- Form the upper surface of a small UAV's right wing panel, ahead of flap and aileron.
- Datum: leading edge at the root; x aft, y outward, z up from the chord plane.
- Shape: NACA 2415, 280 mm chord, 603 mm span. The root's nose reaches 40 mm further forward and fades out by y = 100. The root plane leans 4°; a 3 mm rib closes it.
- The lower skin meets it at z = 0. The hinge line is x = 223.
- Ribs, 2 mm thick, at y = 110, 215, 362, 416 and 594.5, stand to 3 mm below the outer surface. A 3 mm spar cap at x = 98 stands to 4 mm below it.
- Aileron hinge points, 3 mm thick, reach 15.5 mm forward of the hinge line at y = 370, 474 and 578.
- The flap's tongue, 3 mm thick, is glued between the skins from x = 218 to 222 and y = 2 to 344. The wing tip's spigot enters the open outer end by 7.5 mm.
- An 8 mm boom enters the nose at y = 403, drooping 1.5° towards its front; its clamp screws stand square to it. Its clamp screws, with 5.5 mm heads, are at x = 28 and 56, y = 395 and 411, and are driven from above.
- Air load averages 310 Pa at 4 g.

The ribs and spar carry the bending, so this skin has to hold the airfoil's shape and spread a light air load. It is moulded in foam with a general wall of 4 mm, and the split at z = 0 lets it leave its tool.

The inner face lands on the spar cap. Grooves 1 mm deep receive the ribs and locate them for gluing. The hollow ends at x = 214, leaving a solid rear edge, and thicker blocks reach further forward round the three hinge points.

Half of an 8.2 mm passage in the nose clears the boom. Four 6 mm holes above the clamp let the screw heads through, so the boom can be released without opening the wing.

A shallow seam line from the root to y = 246 and four 3 mm holes round the clamp complete the surface.

CAD program (CadQuery, mm):

```python
"""Upper skin right."""

import math
import cadquery as cq

PLY = 3
RIB_T = 2
PLAY = 0.2
CHORD, THICK, CAMBER, CAMBER_AT, TRAILING_T = 280, 0.15, 0.02, 0.4, 3
DIHEDRAL = 4
GLOVE, GLOVE_SPAN, CREST = 40, 100, 84  # the root's nose is drawn forward, from the thickest place on
PANEL_SPAN = 603
HINGE_X = 223
HINGE_GAP = 1
FLAP_Y = (2, 344)
AILERON_HINGES = (370, 474, 578)
FLAP_TONGUE = (4, 3)
SKIN_SEAM, SKIN_SEAM_X, SKIN_SEAM_Y = (1, 0.5), 65, 246
SKIN_HOLES, SKIN_HOLES_AT, SKIN_HOLE_D = (54, 25), (39, 398), 3  # round the boom's clamp
WING_WALL, RIB_INSET, ROOM_END, TIP_SPIGOT = 4, 3, 214, 7.5
INNER_RIB_Y, BAY_RIB_Y = (110, 215), (362, 416)
TIP_RIB_Y = PANEL_SPAN - TIP_SPIGOT - RIB_T / 2
TAIL_T = 8
PIN_D = 3
PIN_L = 13
KNUCKLE = 2.5
HINGE_NOTCH = 6
PIN_SEAT_L = PIN_L + 1
BOOM_Y = 403
BOOM_DROOP = 1.5
BOOM_D = 8
CLAMP_X = 42
CLAMP_L = 40
CLAMP_SCREWS = (28, 16)
FAR = 2000

BOOM = (cq.Location((WING_WALL / 2, BOOM_Y, 0))
        * cq.Location((0, 0, 0), (0, 1, 0), -BOOM_DROOP)
        * cq.Location((-WING_WALL / 2, 0, 0)))


def root_in_wing(body):
    return body.rotate((0, 0, 0), (1, 0, 0), -DIHEDRAL)


def surface(x, side):
    """Height of the wing's upper (1) or lower (-1) surface."""
    t = max(x, 0) / CHORD
    half = 5 * THICK * (0.2969 * math.sqrt(t) - 0.126 * t - 0.3516 * t ** 2 + 0.2843 * t ** 3 - 0.1036 * t ** 4)  # the NACA four-digit law
    camber = CAMBER * (1 - ((t - CAMBER_AT) / (CAMBER_AT if t < CAMBER_AT else 1 - CAMBER_AT)) ** 2)
    return CHORD * (camber + side * half) + side * t * TRAILING_T / 2


def airfoil(y, glove=0, inset=0, end=CHORD, steps=14):
    """The wing's section, standing at y."""
    def spot(s):
        x, side = end * (1 - math.cos(s * math.pi / 2)), math.copysign(1, s)
        return cq.Vector(x - glove * max(1 - x / CREST, 0) ** 2, surface(x, side))

    points = []
    for k in range(steps, -steps - 1, -1):
        way = (spot(k / steps - 0.001) - spot(k / steps + 0.001)).normalized()
        points.append(spot(k / steps) + cq.Vector(-way.y, way.x) * inset)
    return (
        cq.Workplane("XZ", origin=(0, y, 0))
        .spline(points, parameters=[float(i) for i in range(len(points))])
        .close()
    )


def panel(inset=0, end=CHORD):
    """A wing panel, running on past its root and its tip."""
    past = 10
    rows = [(-past, GLOVE * (1 + past / GLOVE_SPAN)), (GLOVE_SPAN, 0), (PANEL_SPAN + past, 0)]
    sections = [airfoil(y, glove, inset, end).val() for y, glove in rows]
    return cq.Workplane(obj=cq.Solid.makeLoft(sections, True))


def slab(x=(-FAR, FAR), y=(-FAR, FAR), z=(-FAR, FAR)):
    """The room between two values on each axis."""
    return cq.Workplane("XY", origin=(x[0], y[0], z[0])).box(
        x[1] - x[0], y[1] - y[0], z[1] - z[0], centered=False
    )


def hinge_notches():
    """Room for the knuckles of hinge points."""
    return (
        cq.Workplane("XY")
        .pushPoints([(HINGE_X, y) for y in AILERON_HINGES])
        .cylinder(4 * TAIL_T, HINGE_NOTCH / 2)
    )


def hinge_seats():
    pins = (
        cq.Workplane("YZ", origin=(HINGE_X, 0, 0))
        .pushPoints([(y, 0) for y in AILERON_HINGES])
        .circle(PIN_D / 2)
        .extrude(-(KNUCKLE + PIN_SEAT_L))
    )
    return hinge_notches().union(pins)


def boom_way():
    along = BOOM * cq.Location((0, 0, 0), (0, 1, 0), 90)
    return cq.Workplane(cq.Plane(along)).cylinder(3 * BOOM_D, (BOOM_D + PLAY) / 2)


def wing_shell():
    back = HINGE_X - HINGE_GAP
    bosses = (  # bosses round the hinge points
        cq.Workplane("XY")
        .pushPoints([(HINGE_X, y) for y in AILERON_HINGES])
        .box(2 * (KNUCKLE + PIN_L + WING_WALL), PIN_D + 2 * WING_WALL, CHORD)
    )
    room = panel(WING_WALL, ROOM_END).cut(bosses)
    root_groove = airfoil(
        0, GLOVE * (1 - PLY / 2 / GLOVE_SPAN), RIB_INSET, ROOM_END + 2
    ).extrude(PLY, both=True)
    shell = (
        panel()
        .intersect(slab((-CHORD, back), (-FAR, PANEL_SPAN)))
        .cut(root_in_wing(slab(y=(-FAR, 0))))
        .cut(room)
        .cut(root_in_wing(root_groove))
    )
    for y in (*INNER_RIB_Y, *BAY_RIB_Y, TIP_RIB_Y):  # grooves for the ribs
        shell = shell.cut(airfoil(y, 0, RIB_INSET, ROOM_END + 2).extrude(RIB_T / 2, both=True))
    tongue = slab(
        (back - FLAP_TONGUE[0], HINGE_X),
        (-FLAP_Y[1], FLAP_Y[1]),
        (-FLAP_TONGUE[1] / 2, FLAP_TONGUE[1] / 2),
    )
    return shell.cut(hinge_seats()).cut(tongue)


def skin_seam():
    width, depth = SKIN_SEAM
    return slab(
        (SKIN_SEAM_X - width / 2, SKIN_SEAM_X + width / 2), (-PLY, SKIN_SEAM_Y), (0, CREST)
    ).cut(panel(depth, ROOM_END))


clamp_screws = (
    cq.Workplane(cq.Plane(BOOM * cq.Location((CLAMP_X, 0, 0))))
    .rarray(*CLAMP_SCREWS, 2, 2)
    .circle(3)
    .extrude(CLAMP_L)
)
skin_holes = (
    cq.Workplane("XY", origin=(*SKIN_HOLES_AT, 0))
    .rarray(*SKIN_HOLES, 2, 2)
    .circle(SKIN_HOLE_D / 2)
    .extrude(CLAMP_L)
)

result = (
    wing_shell()
    .intersect(slab(z=(0, FAR)))
    .cut(skin_seam())
    .cut(boom_way())
    .cut(clamp_screws)
    .cut(skin_holes)
)
```
